- The spine of a toy-sized humanoid's torso. Datum: the face on which the waist bracket stands, mid-width; x left, y back, z up. Its front face lies at y = 28.5.
- M2.5 screws from behind hold the shoulder brackets (x = ±40.5, z = 83.5 and 96.5), neck bracket (±8, 87) and waist (±14.5, 19).
- Controller behind it, 67 × 53 mm, warm, underside at y = 34.5; fixings at (±26.5, 41.5) and (±29.5, 87).
- Battery housing: side walls with inner faces at x = ±36.5. M2.5 screws enter the left wall at y = 9, z = 44 and y = 19, z = 55, and the right wall at y = 20, z = 69. The right wall is open for the battery below z = 63.5.
- Chest deck above: underside at z = 103.5. From x = ±21 outward it is bent down into a lip, which lies on the plate's back as far as z = 91 and is held by the upper shoulder screws.
- Leads with 8.3 × 5 mm plugs pass at x = ±16.5, z = 94.5.
- Each shoulder drive: 1.4 N m.
- 500 a year.

Nearly everything in the torso meets at this plane, so one flat plate of 1.5 mm 5052-H32 does the job, 96 mm wide at the shoulders and narrower below.

The housing's screws come from the sides. Two tabs are bent forward to meet them, with clinch nuts that need 5 mm to any edge. That draws the left tab: z = 39 to 60, reaching forward to y = 4. The right tab is only 10 mm high, from z = 64, because the battery passes beneath it.

The controller stands on four pressed-in standoffs, with a 46 × 14 mm window behind it for air. Two upright eyes, 14 × 5.5 mm, let the plugs through. The top edge is level with the deck's underside in the middle and stays 1.5 mm lower at the sides, clear of the chest's bend. A slot near the top, and two small slots and two 4 mm holes near the waist, complete the cut-outs.

The part in CadQuery (millimetres):

```python
"""Back plate."""

import cadquery as cq

SHEET = 1.5
CLEAR = 2.9
CLINCH_HOLE = 4.2
EYE_SLOT = (14, 5.5)
YOKE_SCREWS = [(-14.5, 19), (14.5, 19)]
WAIST_HOLES, WAIST_HOLE_D = [(-7.5, 18.5), (7.5, 18.5)], 4
CHEST_HALF = 48
DECK = 105
BACK_IN = 28.5
BACK_OUT = BACK_IN + SHEET
SHOULDER_Z = 90
HOLDER_H = 26
CORNER_X = 40.5
CORNER_BACK = 6.5
TRAY_HALF = 38
TRAY_FOOT = 39
TRAY_TOP = 74
TRAY_SCREWS = {1: [(9, 44), (19, 55)], -1: [(20, 69)]}
BACK_TABS = {1: (4, TRAY_FOOT, 60), -1: (14, 64, TRAY_TOP)}  # front end, foot and top; the right one lies above the door
BACK_SLOT_Z = 96.5
BACK_EYE, LIP_FROM = (16.5, 94.5), 21
SHELF_SCREWS = [(-8, 87), (8, 87)]
BOARD_Z = 64.5
BOARD_HOLES = [(side * x, y) for side in (-1, 1) for x, y in ((26.5, -23), (29.5, 22.5))]
FAR = 150


def both(x, z):
    return [(-x, z), (x, z)]


def on_board(x, y):
    """A place on the controller, as (x, z) in the torso; its parts face the back."""
    return (-x, BOARD_Z + y)


def tab(side, end, foot, top):
    """A bent tab with its clinch holes, its flange lying in the plate."""
    outer, inner = side * inside, side * (inside - SHEET)
    bend, edge = side * (inside - 2 * SHEET), side * (relief - 1)
    return (
        cq.Workplane("XY", origin=(0, 0, foot))
        .moveTo(outer, end)
        .lineTo(outer, BACK_OUT - 2 * SHEET)
        .tangentArcPoint((bend, BACK_OUT), relative=False)
        .lineTo(edge, BACK_OUT)
        .lineTo(edge, BACK_IN)
        .lineTo(bend, BACK_IN)
        .tangentArcPoint((inner, BACK_OUT - 2 * SHEET), relative=False)
        .lineTo(inner, end)
        .close()
        .extrude(top - foot)
        .cut(cq.Workplane("YZ").pushPoints(TRAY_SCREWS[side]).circle(CLINCH_HOLE / 2).extrude(side * FAR))
    )


def window(points, width, height, r):
    """Cutters for rounded rectangular openings in the plate."""
    return (
        cq.Workplane("XZ", origin=(0, BACK_OUT, 0))
        .pushPoints(points)
        .rect(width, height)
        .extrude(SHEET)
        .edges("|Y")
        .fillet(r)
    )


inside = TRAY_HALF - SHEET
relief, shoulders = inside - 2 * SHEET - 1, SHOULDER_Z - HOLDER_H / 2

# right half of the sheet: rounded corners (x, z, radius), bottom to top
corners = [
    (13, 1.5, 3),
    (22, 10, 8),
    (36, 28, 6),
    (36, TRAY_FOOT - 2, 1),
    (relief, TRAY_FOOT - 2, 1),
    (relief, shoulders, 1),
    (CHEST_HALF, shoulders, 2),
    (CHEST_HALF, DECK - 2 * SHEET, 1),
]
lip = [(LIP_FROM - 0.5, DECK - 2 * SHEET), (LIP_FROM - 2, DECK - SHEET), (0, DECK - SHEET)]
plate = (
    cq.Workplane("XZ", origin=(0, BACK_OUT, 0))
    .polyline([(0, 1.5), *[(x, z) for x, z, r in corners], *lip])
    .close()
    .extrude(SHEET)
)
for x, z, r in corners:
    corner = cq.selectors.NearestToPointSelector((x, (BACK_IN + BACK_OUT) / 2, z))
    plate = plate.edges(corner).fillet(r)
plate = plate.mirror("YZ", union=True)

screws = [
    *both(CORNER_X, SHOULDER_Z + CORNER_BACK),
    *both(CORNER_X, SHOULDER_Z - CORNER_BACK),
    *SHELF_SCREWS,
    *YOKE_SCREWS,
]
cutters = cq.Workplane("XZ", origin=(0, BACK_OUT, 0))
plate = (
    plate
    .cut(cutters.pushPoints(screws).circle(CLEAR / 2).extrude(SHEET))
    .cut(cutters.pushPoints(WAIST_HOLES).circle(WAIST_HOLE_D / 2).extrude(SHEET))
    .cut(cutters.pushPoints([on_board(*p) for p in BOARD_HOLES]).circle(CLINCH_HOLE / 2).extrude(SHEET))
    .cut(cutters.pushPoints([(0, BACK_SLOT_Z)]).slot2D(21, 6).extrude(SHEET))
    .cut(cutters.pushPoints(both(*BACK_EYE)).slot2D(*EYE_SLOT, angle=90).extrude(SHEET))
    .cut(window([(0, 73)], 46, 14, 3))  # air for the controller
    .cut(window(both(20, 27), 5.5, 8, 1.5))
)

for side, (end, foot, top) in BACK_TABS.items():
    plate = plate.union(tab(side, end, foot, top))

result = plate
```
